This part joins a ducted fan to the exhaust pipe in a drone's tail boom. The fan's housing ends in a plain rim 123 mm outside and 120 mm inside, and must slide forward out of the joint; its tail cone reaches 68 mm past the rim and tapers from 58 to 16 mm. From the rim's centre the pipe's axis rises 4.4 degrees, and the pipe, 100 mm outside and 99 inside, begins 75 mm along it. Pressure inside is up to 4 kPa, the air should not slow down and speed up again, and the shop makes 20 a year.

Two round sockets at a slight angle, with a smooth taper between them, suit one PA12 print. It is built on end, so that both sockets come out round, and it has no seam that could leak.

The bore narrows from 120 to 99 mm over 75 mm, just past the end of the tail cone. As the cone shrinks, the free section falls gently from 8,670 mm² at the fan to 7,800 at the cone's end. There the blunt tip, 16 mm across, gives back 200 mm², and the bore then closes to 7,700 in the pipe. So the air speeds up steadily but for a slowing of 2.5% behind the tip, which costs only (200 / 8,000)² = 0.06% of its dynamic pressure.

The fan's socket is 10 mm deep and 123.4 mm across. With 0.4 mm of play and a 1 mm lead-in the housing slides in and out. The pipe's socket, 100.2 mm across, only leaves room for glue. Both sockets have walls of about 2 mm. Between them 1.2 mm is enough, since 4 kPa gives 0.004 x 60 / 1.2 = 0.2 MPa.

CAD program (FreeCAD, mm):

```python
"""Fan outlet. Leads from the fan, which draws forward out of its socket, up into the tail pipe.

The origin is on the fan's axis, 115 mm ahead of the centre of its rim; z points aft and -y up.
"""

import FreeCAD as App
import Part
from FreeCAD import Vector

NYLON = 2
BOND = 0.2
SLIP = 0.4  # play of what plugs into a sintered socket
DUCT_WALL = 1.2
FAN_BORE, FAN_WALL = 120, 1.5
FAN_LENGTH = 115
PIPE, PIPE_RISE, OUTLET_LENGTH, OUTLET_SOCKET = (100, 0.5, 492), 4.4, 75, 10

r, socket = FAN_BORE / 2, FAN_BORE / 2 + FAN_WALL + SLIP / 2
rim = App.Placement(Vector(0, 0, FAN_LENGTH), App.Rotation())
pipe = App.Placement(Vector(0, 0, FAN_LENGTH), App.Rotation(Vector(1, 0, 0), PIPE_RISE)) * App.Placement(
    Vector(0, 0, OUTLET_LENGTH), App.Rotation()
)


def duct(grow):
    sections = []
    for radius, place in ((r + grow, rim), (PIPE[0] / 2 - PIPE[1] + grow, pipe)):
        sections.append(Part.Wire(Part.makeCircle(radius)).transformed(place.toMatrix()))
    return Part.makeLoft(sections, True, False)


def pipe_cylinder(radius, height, start):
    return Part.makeCylinder(radius, height, Vector(0, 0, start)).transformed(pipe.toMatrix())


socket_base = Vector(0, 0, FAN_LENGTH - OUTLET_SOCKET)
outlet = Part.makeCylinder(socket + NYLON, OUTLET_SOCKET + NYLON, socket_base)
outlet = outlet.fuse(duct(DUCT_WALL))
outlet = outlet.fuse(pipe_cylinder(PIPE[0] / 2 + NYLON, OUTLET_SOCKET + NYLON, -NYLON))
outlet = outlet.removeSplitter()

outlet = outlet.cut(duct(0))
outlet = outlet.cut(Part.makeCylinder(socket, OUTLET_SOCKET + BOND, socket_base))
outlet = outlet.cut(Part.makeCone(socket + 1, socket, 1, socket_base))
outlet = outlet.cut(pipe_cylinder((PIPE[0] + BOND) / 2, 2 * OUTLET_SOCKET, -BOND))

result = outlet.removeSplitter()
Part.show(result)
```
